Between an electric motor and its carbon propeller sits a small part that holds the two drive pins, so that they stay put when a propeller is changed.

Requirements:
- The motor hangs with its shaft pointing down. Its end face is 36 mm across. It has a 10 mm shaft through its middle and two 3.1 mm holes, 7 deep, on a 23 mm circle.
- The propeller's hub is 40 mm across, with two matching holes 6 deep.
- The pins are standard, 3 mm in diameter and 14 long.
- A nut on the shaft clamps propeller, this part and motor together, so both faces must be flat and parallel.
- The propeller takes 5.4 N m at 6,000 rpm.
- Used outdoors near water.
- 16 a year.

A plain turned disc does this, with its pins pressed in and then glued into the motor. It is 36 mm across, to match the motor's face, and 3 mm thick. The 14 mm pins then divide into 6 mm in the motor, 3 in the disc and 5 in the propeller, and touch neither hole's bottom.

The pin holes are reamed to 2.98 mm, so that the pins press in and stay with the disc. The bore is 10.1 mm, which slides over the shaft. The pins are loose in the motor's 3.1 mm holes too, so without glue nothing would hold the disc up: with the propeller off, it would drop from the motor, pins and all. Put back upside down, it would have 6 mm of pin in the propeller's 6 mm holes, with nothing to spare, and could keep the nut from clamping the faces together. So the pins' 6 mm ends are glued into the motor with a little epoxy, which fills the 0.05 mm round them, and the faces are wiped clean before the propeller goes on. Its nut then keeps the disc flat against the motor until the epoxy has set. With the propeller off, the glue carries only the disc and pins, 9 g, on 2 x 3.14 x 3 x 6 = 113 mm2.

The load is small: 5,400 / 23 = 235 N on each pin. Even if the disc alone took it, the bearing stress would be 235 / (3 x 3) = 26 MPa, so 6061-T6 is enough and keeps the rotor light. Turning gives flat, parallel faces. The disc is then anodised, since bare aluminium corrodes where it lies wet against carbon. The two holes are drilled and reamed in a jig after that, so that the coating does not narrow them. The outer edges have a 0.3 mm chamfer.

The part in build123d (millimetres); the model is of the disc alone, without the pins and their epoxy:

```python
"""Drive disc."""

from build123d import *

DISC_D, DISC_T = 36, 3
DRIVE_PCD = 23
DRIVE_PIN_HOLE = 2.98  # the pins press in here; their 6 mm ends are glued into the motor
CLAMP_BORE = 10.1


def ring(plane, outer, inner=0):
    with BuildSketch(plane) as sketch:
        Circle(outer / 2)
        if inner:
            Circle(inner / 2, mode=Mode.SUBTRACT)
    return sketch.sketch


with BuildPart() as disc:
    extrude(ring(Plane.XY, DISC_D, CLAMP_BORE), -DISC_T)
    chamfer(disc.edges().filter_by(GeomType.CIRCLE).filter_by(lambda e: e.radius > CLAMP_BORE), 0.3)
    with PolarLocations(DRIVE_PCD / 2, 2, 90):
        Hole(DRIVE_PIN_HOLE / 2)

result = disc.part
```
